The front half of a robot's head, 3,000 a year, holds the lit eyes and carries the whole head on the neck. Measure from the neck's centre at the jaw. The neck, 22 mm wide, rises through the jaw. Its front wall lies 8.8 mm ahead, with holes for four 2.2 mm tapping screws 5.6 mm to either side, at heights of 6.5 and 15.5 mm. Two lenses, 12 mm across with 14.6 mm flanges behind, sit 17.5 mm to either side at 32.5 mm height, flange fronts 20.5 mm ahead. A lamp board's front lies 14 mm ahead, with holes 7 mm to either side at 39 mm. The rear half, 63 mm wide and 65.4 mm over its cheek plates, meets it 12 mm behind the centre and is held by an M2 screw from each side, 22.5 mm behind and 19 mm up. The heads of these 6 mm long screws bear 27.9 mm to either side, and the rear half's inner rails end at 25.1 mm. The head must survive a fall, and no screw may show in front.

Neck, lenses and lamp board all fasten from behind, so the face is an open ABS shell with a wall of 1.7 to 2 mm, and its bosses grow backward from the inside.

Four bosses meet the neck. They are long and slender, and a fall loads them sideways, so ribs 0.9 mm thick brace them. Two more carry the lamp board. Each lens sits in a 12.2 mm bore through a thickened seat, which gives its flange a ring to be glued to.

The rear half's screws come in from the sides, behind the seam. Two tongues therefore reach back from the face, each a channel of 4.2 by 6.1 mm with a nut slid into its end. The screws pull on these tongues and nothing shows in front.

Most of it draws straight along the line of sight. Two slides form the ears and the tongues' holes.

CAD program (CadQuery, mm):

```python
"""Head face."""

import math
import cadquery as cq

SHELL = 1.8
DRAFT = 0.6
SLOPE = math.tan(math.radians(DRAFT))
M2_HOLE = 2.3
M2_TRAP = 4.15
M2_NUT_H = 1.6
TAP_PILOT = 1.8
TAP_BOSS = 4.8
DECK_Z = 141
DECK_T = 2
NECK_W, NECK_D, HEAD_Z = 22, 18, 147
NECK_SCREWS = [(x, z) for x in (-5.6, 5.6) for z in (6.5, 15.5)]
HEAD_EDGE = [(15, -0.5), (29.5, 13), (31.5, 42), (20, 54.5)]
HEAD_SEAM, HEAD_BACK, HEAD_CORNER, HEAD_TAPER = 12, 32, 7, 1
FACE_ROWS = [(-3, 16.5), (14, 23.7), (42, 25.5), (60, 13)]  # height, depth on the centre line
FACE_BOW, BROW_R, FACE_EDGE_R = 140, 14, 2.5
EYE_X, EYE_Z, EYE_D, EYE_SEAT = 17.5, 32.5, 12, 20.5
EAR_AT, EAR_D, CHEEK_X = (1, 28.5), 7, 32.5
CHEEK_PLATE = [(28, 22.5), (CHEEK_X - 1.2, 22.5), (CHEEK_X + 0.2, 40), (28, 40)]
EAR_PLATE_L = 19
EAR_PLATE_STEP = 0.6
HEAD_SCREW_AT = (22.5, 19)
TONGUE_X = 25.1
TONGUE_T = 4.2
TONGUE_H = 6.1
TONGUE_WEB = 1.5
EYE_BOARD_Y = 14
EYE_BOARD_SCREWS = [(-7, 6.5), (7, 6.5)]


def outline(points, radius=0, inset=0):
    """A counter-clockwise polygon with its sides moved inwards and its corners rounded."""
    moved = []
    for a, b, c in zip([points[-1], *points], points, [*points[1:], points[0]]):
        before, after = math.dist(a, b), math.dist(b, c)
        u1, v1 = (b[0] - a[0]) / before, (b[1] - a[1]) / before
        u2, v2 = (c[0] - b[0]) / after, (c[1] - b[1]) / after
        reach = inset / (1 + u1 * u2 + v1 * v2)
        moved.append((b[0] - (v1 + v2) * reach, b[1] + (u1 + u2) * reach))
    sketch = cq.Sketch().polygon([*moved, moved[0]])
    if radius:
        sketch = sketch.vertices().fillet(radius).reset()
    return sketch


def both_halves(half):
    return [*half, *[(-u, v) for u, v in reversed(half)]]


def corners(width, height, centre=(0, 0)):
    return [(centre[0] + u * width / 2, centre[1] + v * height / 2) for u, v in ((-1, -1), (1, -1), (1, 1), (-1, 1))]


def drafted(points, start, end, radius=0, angle=DRAFT, inset=0):
    """An outline that narrows by the draft angle from start to end, towards the front."""
    lean = (end - start) * math.tan(math.radians(angle))
    first = outline(points, radius, inset)
    last = outline(points, radius and radius - lean, inset + lean)
    return (
        cq.Workplane("XZ", origin=(0, -start, 0))
        .placeSketch(first, last.moved(cq.Location((0, 0, end - start))))
        .loft(ruled=True)
    )


def rounds(spots, diameter, plane, start, end, angle):
    """Bosses or holes from start to end, narrowing by the draft angle."""
    length = end - start
    cone = cq.Solid.makeCone(diameter / 2, diameter / 2 - length * math.tan(math.radians(angle)), length)
    return (
        cq.Workplane(plane)
        .workplane(offset=start)
        .pushPoints(spots)
        .eachpoint(lambda spot: cone.moved(spot), True)
    )


def neck_front(z):
    """How far the neck's drafted front lies before its centre, z above the head's underside."""
    return NECK_D / 2 - (HEAD_Z + z - DECK_Z + DECK_T) * SLOPE


def face_body(inset=0):
    """Chin, face and forehead are swept about an upright axis far behind the head."""
    rows = [(1.12 * inset - depth, z) for z, depth in FACE_ROWS]
    profile = (
        cq.Sketch()
        .polygon([*rows, (HEAD_BACK, FACE_ROWS[-1][0]), (HEAD_BACK, FACE_ROWS[0][0]), rows[0]])
        .vertices(cq.selectors.BoxSelector((-30, 10, -1), (0, 50, 1)))
        .fillet(BROW_R - inset)
        .reset()
    )
    body = (
        cq.Workplane("YZ")
        .placeSketch(profile)
        .revolve(40, (FACE_BOW, 0), (FACE_BOW, 1))
        .rotate((0, FACE_BOW, 0), (0, FACE_BOW, 1), -20)
        .intersect(drafted(both_halves(HEAD_EDGE), -HEAD_SEAM, 28, HEAD_CORNER - inset, HEAD_TAPER, inset))
    )
    if not inset:
        front = [face for face in body.faces().vals() if face.BoundingBox().ymax < 0]
        edges = [edge for face in front for edge in face.Edges()]
        rim = [edge for edge in edges if sum(edge.isSame(other) for other in edges) == 1]
        body = body.newObject(rim).fillet(FACE_EDGE_R)
    return body


def neck_opening():
    return drafted(corners(NECK_W + 3, 8), -HEAD_SEAM, NECK_D / 2 + 0.3, angle=3)


def head_tongues():
    """Two channels that reach from the face into the back of the head; a nut slides into the end of each."""
    y, z = HEAD_SCREW_AT
    seat = TONGUE_X - TONGUE_WEB
    tongue = drafted(corners(TONGUE_T, TONGUE_H, (TONGUE_X - 0.03 - TONGUE_T / 2, z)), -y - 3, 28, radius=0.9, angle=-DRAFT)
    channel = drafted([(seat - depth, z + v) for v, depth in both_halves([(1, 0.1), (2.5, 4)])], -y - 3, 28)
    nut = (
        cq.Workplane("XZ", origin=(0, y + 3, 0))
        .center(seat - M2_NUT_H / 2 - 0.1, z)
        .rect(M2_NUT_H + 0.2, M2_TRAP)
        .extrude(5.4)
    )
    screw = cq.Workplane("YZ", origin=(seat, y, z)).circle(M2_HOLE / 2).extrude(CHEEK_X - seat)
    return tongue.cut(channel).cut(nut).cut(screw).mirror("YZ", union=True)


eyes = [(way * EYE_X, EYE_Z) for way in (1, -1)]
posts = [(x, EYE_Z + z) for x, z in EYE_BOARD_SCREWS]

cheeks = (
    drafted([(x - EAR_PLATE_STEP, z) for x, z in CHEEK_PLATE], -HEAD_SEAM, EAR_PLATE_L - HEAD_SEAM, angle=HEAD_TAPER)
    .union(rounds([EAR_AT], EAR_D + 1, "YZ", 29.5, CHEEK_X, 15))
    .mirror("YZ", union=True)
)

cavity = (
    face_body(SHELL)
    .cut(rounds(eyes, EYE_D + 3.4, "XZ", EYE_SEAT, 28, -1))
    .cut(rounds(posts, TAP_BOSS, "XZ", EYE_BOARD_Y, 28, -DRAFT))
)
for x, z in NECK_SCREWS:
    cavity = cavity.cut(rounds([(x, z)], TAP_BOSS, "XZ", neck_front(z), 28, -DRAFT))
    cavity = cavity.cut(drafted(corners(9, 0.9, (x + math.copysign(4.5, x), z)), NECK_D / 2 + 0.5, 28, angle=-DRAFT))  # ribs brace the bosses against a knock
for (x, low), (_, high) in zip(NECK_SCREWS[::2], NECK_SCREWS[1::2]):
    cavity = cavity.cut(drafted(corners(0.9, high - low, (x, (low + high) / 2)), NECK_D / 2 + 0.5, 28, angle=-DRAFT))
cavity = cavity.cut(head_tongues())
for way in (1, -1):
    cavity = cavity.cut(drafted(corners(8, 1.4, (way * (TONGUE_X + 3.5), HEAD_SCREW_AT[1])), 0.5 - HEAD_SEAM, 28, angle=-DRAFT))

tongue_ends = head_tongues().intersect(
    cq.Workplane("XY", origin=(0, HEAD_SEAM, 0))
    .box(2 * CHEEK_X, HEAD_BACK - HEAD_SEAM, EYE_Z, centered=(True, False, False))
)

face = (
    face_body()
    .union(cheeks)
    .cut(cavity)
    .union(tongue_ends)
    .cut(rounds(eyes, EYE_D + 0.2, "XZ", EYE_SEAT, 28, DRAFT))
    .cut(rounds(posts, TAP_PILOT, "XZ", EYE_BOARD_Y, EYE_BOARD_Y + 9, DRAFT))
)
for x, z in NECK_SCREWS:
    face = face.cut(rounds([(x, z)], TAP_PILOT, "XZ", neck_front(z), 21 if z > FACE_ROWS[1][0] else 18.2, DRAFT))
face = face.cut(neck_opening())

# mouth line
mouth = (
    cq.Workplane("XY", origin=(0, -30, FACE_ROWS[1][0]))
    .box(54, 11, 1, centered=(True, False, True))
    .cut(face_body(0.6))
)

result = face.cut(mouth)
```
